- Leads cooling air from a battery module's cells to its fan. It also steadies the minus bar, guides the fan's 3 mm lead and guards the fuse.
- Datum: x from the middle, y back from the front plate's rear face, z up from the underside.
- Front plate, 2 mm: 114 mm opening at x 0, z 114; 4.7 mm holes at (x, z) (±53, 45/183), (−213, 141), (−89, 141/220); 15 mm lead hole at (−20, 188). On its rear stand the fan screws' collars, 6 mm wide and 1.5 mm high, at (±52.5, 61.5/166.5).
- End plate, hollow: y 53.65 to 83.65, window 64 × 96 mm on that axis. It bows forward 2 mm, and the cells and their liner, which lie against its back, follow. Two straps, 25 × 2 mm, cross its front at z 52.5 and 175.5.
- Minus bar, 24 × 4 mm: upright at x −115.5, front face y 18, top z 208.2; from there a cross run, z 184.2 to 208.2, leads to x 61.5; welded to a cell, pushed at its terminal.
- Live fuse: x −198 to −64, z 9 to 47. Fingers can enter from its left.
- It sits among 934 V and mustn't feed a fire. 32,000 a year.

One moulding in flame-retardant PC-ABS does all four jobs, since they share one space among live parts.

The airway narrows from the 114 mm round opening to a neck of about 57 × 89 mm inside. The neck runs through the end plate's window with about 1 mm of play and covers the cut chambers, so the fan doesn't draw air through them. It ends at y 80.85, 2.8 mm before the cells' liner: with only 0.8 mm there, the 2 mm bow would press the liner and cells 1.2 mm into it. It still covers the chambers, which end at y 76.65.

Two saddles bear on the minus bar's front and three claws catch behind it, which keeps a push at the terminal off the cell's weld. Windows under the claws let the mould form their barbs without slides.

A wall stands to the left of the fuse and another below it. The lower one stops 3 mm short of the end plate, which leaves room for the 2 mm bow. A closed bush with a 3.3 mm hole guides the fan lead.

Seven 4 mm pegs pass through the front plate and are staked over, so no screws are needed.

The part in build123d (millimetres):

```python
"""Fan duct. Leads the air to the fan, bushes the fan's lead, carries the minus bar and shields the fuse; its pegs are staked over the front plate"""

import math
from build123d import *

SIDES = (-1, 1)
SHUT_OFF = 3  # draft of a moulding's windows, where the mould's halves shut on each other
TRAY_T = 2
BEAD_H = 3
CELL_T = 71.7
CELL_H = 204.6
POLE_H = 2.6
CELLS_IN_ROW = 8
CELL_PITCH = 78
BLOCK_Y = 393
LINER_T = 0.5
BLOCK_L = (CELLS_IN_ROW - 1) * CELL_PITCH + CELL_T
LINER_Z = TRAY_T + BEAD_H
CELL_Z = LINER_Z + LINER_T
POLE_Z = CELL_Z + CELL_H + POLE_H
OUTLET_R = 10
END_T = 30
END_WINDOW = (64, 96)
END_Y = [BLOCK_Y + s * (BLOCK_L / 2 + LINER_T) for s in SIDES]
STRAP_W = 25
STRAP_T = 2
STRAP_PITCH = 123
LEAD_W, LEAD_T = 24, 4
LEAD_Y, LEAD_TOP = {"plus": 40, "minus": 20}, POLE_Z - LEAD_T - 0.5  # where they run across behind the front plate
PLATE_T = 2
PLATE_H = 228
MID_Z = PLATE_H / 2
BLOCK_FACE, STRAP_Z = END_Y[0] - END_T, [MID_Z + s * STRAP_PITCH / 2 for s in SIDES]
TERMINAL_X = {"plus": -186, "minus": -115.5}
FAN_PITCH = 105
SPOUT_D, SPOUT_WALL, SPOUT_TAPER, SPOUT_COLLAR = 114, 2.2, 3, 8
NECK_Y, NECK_PLAY, NECK_DRAFT = BLOCK_FACE - STRAP_T - 1, 0.8, 1
SPOUT_FLANGE, SPOUT_PEGS = (126, 172), (106, 138)
PEG_D, PEG_PLAY, PEG_DRAFT, PEG_HEAD = 4, 0.7, 0.7, (8, 6, 2)  # the staked head: across its foot and its top, and high
WING_X, WING_R, WING_PEGS = -217, 20, [(-213, 141), (-89, 141), (-89, 220)]
WING_Z = [(2.5, 68), (133, 225)]  # the duct's wings: before the fuse, and before the lead bars
SHIELD_X, SHIELD_Z, SHIELD_T, SHIELD_DRAFT = (-206, -62), (4, 65), 3, 1
SHIELD_PLAY, END_BOW, SHIELD_NOSE = 1, 2, 3  # before the end plate, which bows as the cells swell; the nose follows its round end
CLAW_Z, CLAW_W, CLAW_BARB, CLAW_PLAY, CLAW_WINDOW = 157, 18, 0.75, 0.3, (7, 22)
CLAW_NOSE, CLAW_LAND, CLAW_SLOPE, CLAW_ROOT, CLAW_LASH = 4, 0.5, 22, 0.8, 0.25
SADDLE, SADDLE_Z, SADDLE_DRAFT, LEDGE_X, LEDGE_W = (20, 1.3), (141, 196), 0.6, 24, 12
FAN_LEAD_AT, FAN_LEAD_HOLE, FAN_LEAD_D = (-20, 188), 15, 3
BUSH_BORE, BUSH_H, BUSH_FACE, BUSH_HOLE = 11.5, 3.5, 1.5, FAN_LEAD_D + 0.3
FORK_X, FORK, FORK_ARM = (48, 120), (8, 1.6, 8), 16  # forks of the fan duct, which keep the fan's feed off the minus bar and the steel; one stands on an arm
LOW = (Align.CENTER, Align.CENTER, Align.MIN)


def leaning(high, angle):
    """How far a face with this draft leans over its height."""
    return high * math.tan(math.radians(angle))


def grid(pitch, at=(0, 0)):
    """The four corners of a rectangle."""
    return [(at[0] + i * pitch[0] / 2, at[1] + j * pitch[1] / 2) for i in SIDES for j in SIDES]


def pierce(places, d, depth):
    """Round holes that reach depth to both sides of each place."""
    with Locations(*places):
        Cylinder(d / 2, 2 * depth, mode=Mode.SUBTRACT)


PEGS = grid(SPOUT_PEGS, (0, MID_Z)) + WING_PEGS
BUSH_AT = (FAN_LEAD_AT[0], FAN_LEAD_AT[1] - MID_Z)
CLAWS = [Location((s * LEAD_W / 2, CLAW_Z), 90 - 90 * s) for s in SIDES] + [Location((0, LEAD_TOP), 90)]  # on the minus bar's edges


def clip_plane(behind):
    """A plane of the fan duct at the minus bar's clip, so far behind the bar's middle."""
    return Plane((TERMINAL_X["minus"], -MID_Z, -LEAD_Y["minus"] - behind), (1, 0, 0), (0, 0, 1))


def claw_windows():
    """The mould reaches the barbs through these."""
    catch = LEAD_T / 2 + CLAW_LASH
    with BuildPart(mode=Mode.PRIVATE) as windows:
        with BuildSketch(clip_plane(catch)):
            with Locations(*CLAWS), Locations((CLAW_PLAY, 0)):
                Rectangle(*CLAW_WINDOW, align=(Align.MAX, Align.CENTER))
        extrude(amount=LEAD_Y["minus"] + catch, taper=-SHUT_OFF)
    return windows.part


def bar_clip():
    """Two saddles, a ledge and three claws, which keep a push at the terminal and a short circuit's force off the cell's weld."""
    tip, floor = LEAD_T / 2 + CLAW_LASH + CLAW_NOSE, SPOUT_WALL - LEAD_Y["minus"]
    inset = leaning(CLAW_NOSE, SHUT_OFF)
    with BuildPart(mode=Mode.PRIVATE) as clip:
        with BuildSketch(clip_plane(tip)):  # the claws lean with their windows
            with Locations(*CLAWS), Locations((inset - CLAW_BARB, 0)):
                Rectangle(CLAW_BARB + CLAW_PLAY + SPOUT_WALL - 2 * inset, CLAW_W - 2 * inset, align=(Align.MIN, Align.CENTER))
        extrude(amount=tip - floor, taper=-SHUT_OFF)
        with BuildSketch(clip_plane(tip - CLAW_NOSE + CLAW_LAND)):  # lead-ins
            with Locations(*CLAWS), Locations((-CLAW_BARB - 0.1, 0)):
                Rectangle(*CLAW_WINDOW, align=(Align.MAX, Align.CENTER))
        extrude(amount=-CLAW_NOSE, taper=-CLAW_SLOPE, mode=Mode.SUBTRACT)
        with BuildSketch(clip_plane(LEAD_T / 2)):  # the bar's cross run lies on this
            with Locations((LEDGE_X, LEAD_TOP - LEAD_W - CLAW_PLAY)):
                Rectangle(LEDGE_W, SPOUT_WALL, align=(Align.CENTER, Align.MAX))
        extrude(amount=LEAD_T / 2 - floor, taper=-SADDLE_DRAFT)
        chamfer(clip.edges(Select.LAST).filter_by(Axis.X).group_by(Axis.Z)[0].sort_by(Axis.Y)[-1], 1)
        with BuildSketch(clip_plane(-LEAD_T / 2)):
            with Locations(*[(0, z) for z in SADDLE_Z]):
                Rectangle(*SADDLE)
        extrude(amount=-LEAD_T / 2 - floor, taper=-SADDLE_DRAFT)
    return clip.part


def fuse_shield():
    """A wall beside the fuse and one under it, against a finger or tool in the tray's lifting and foot holes."""
    (left, right), (low, high), deep = SHIELD_X, SHIELD_Z, BLOCK_FACE - SHIELD_PLAY - SPOUT_WALL
    under_strap = STRAP_Z[0] - STRAP_W / 2 - SHIELD_PLAY
    walls = [((right - left, SHIELD_T), deep - END_BOW), ((SHIELD_T, high - low), deep), ((SHIELD_T, under_strap - low), deep + SHIELD_NOSE)]
    with BuildPart(mode=Mode.PRIVATE) as shield:
        for size, reach in walls:
            with BuildSketch(Plane.XY.offset(-SPOUT_WALL)):
                with Locations((left, low - MID_Z)):
                    Rectangle(*size, align=Align.MIN)
            extrude(amount=-reach, taper=SHIELD_DRAFT)
    return shield.part


def lead_forks():
    """The fan's feed is pressed in between their prongs."""
    long, t, high = FORK
    with BuildPart(mode=Mode.PRIVATE) as fork:
        with BuildSketch(Plane.XY.offset(-SPOUT_WALL)):
            with Locations(*[(x, BUSH_AT[1]) for x in FORK_X]), GridLocations(0, FAN_LEAD_D + t - 0.2, 1, 2):
                Rectangle(long, t)
        extrude(amount=-high, taper=SADDLE_DRAFT)
    return fork.part


def spout(wall):
    """The airway from the cells to the fan, with a wall round it. Its neck lines the end plate's window and shuts the plate's chambers."""
    r, inset = SPOUT_D / 2 + wall, NECK_PLAY + SPOUT_WALL - wall
    with BuildPart(mode=Mode.PRIVATE) as way:
        with BuildSketch(Plane.XY.offset(-SPOUT_COLLAR)) as collar:
            Circle(r - SPOUT_COLLAR * math.tan(math.radians(SPOUT_TAPER)))
        with BuildSketch(Plane.XY.offset(-NECK_Y)) as neck:
            RectangleRounded(*(side - 2 * inset for side in END_WINDOW), OUTLET_R - inset)
        loft(ruled=True)
        extrude(collar.sketch, SPOUT_COLLAR, taper=-SPOUT_TAPER)
        extrude(neck.sketch, NECK_Y + NECK_PLAY + END_BOW - END_Y[0], taper=NECK_DRAFT)  # the liner follows the end plate's bow
    return way.part


def fan_duct_moulding(peg_l):
    """The origin is the middle of the front plate's 114 mm opening (the brief's z 114), on the plate's back; y points up and z forward."""
    t, neck = SPOUT_WALL, (FAN_LEAD_HOLE - PEG_PLAY) / 2
    with BuildPart() as funnel:
        with BuildSketch() as flange:
            Rectangle(*SPOUT_FLANGE)
            for low, high in WING_Z:
                with Locations((WING_X, low - MID_Z)):
                    Rectangle(-WING_X, high - low, align=Align.MIN)
            corners = flange.vertices().sort_by_distance((-SPOUT_FLANGE[0] / 2, 0))
            fillet(corners[2:], 4)
            fillet([flange.vertices().sort_by_distance(corner)[0] for corner in corners[:2]], WING_R)
            with Locations((sum(FORK_X) / 2, BUSH_AT[1])):
                SlotCenterToCenter(FORK_X[1] - FORK_X[0] + FORK[0], FORK_ARM)
        extrude(amount=-t)
        add([spout(t), bar_clip(), fuse_shield(), lead_forks()])
        floors = [face for face in funnel.faces().filter_by(Plane.XY) if face.normal_at().Z < 0]
        fillet([edge for face in floors for root in face.inner_wires() for edge in root.edges()], CLAW_ROOT)
        add(spout(0), mode=Mode.SUBTRACT)
        add(claw_windows(), mode=Mode.SUBTRACT)
        pierce(grid((FAN_PITCH, FAN_PITCH)), 4 + PLATE_T + 2 * PEG_PLAY, t)  # the collars of the fan's screws pass
        with Locations(BUSH_AT):  # a closed bush guides the fan's feed, which is threaded before its contacts go into their housing
            Cone(neck, neck - 0.1, BUSH_H, align=LOW)
            with Locations((0, 0, -t)):
                Cone(BUSH_BORE / 2, BUSH_BORE / 2 - 0.1, t + BUSH_H - BUSH_FACE, align=LOW, mode=Mode.SUBTRACT)
        pierce([BUSH_AT], BUSH_HOLE, 2 * BUSH_H)
        chamfer(funnel.edges().group_by(Axis.Z)[-1], 0.4)
        with Locations(*[(x, z - MID_Z) for x, z in PEGS]):
            Cone(PEG_D / 2, PEG_D / 2 - peg_l * math.tan(math.radians(PEG_DRAFT)), peg_l, align=LOW)
    return funnel.part


foot, top, high = PEG_HEAD
with BuildPart() as funnel:
    add(fan_duct_moulding(PLATE_T))
    with Locations(*[(x, z - MID_Z, PLATE_T) for x, z in PEGS]):
        Cone(foot / 2, top / 2, high, align=LOW)

result = funnel.part
```
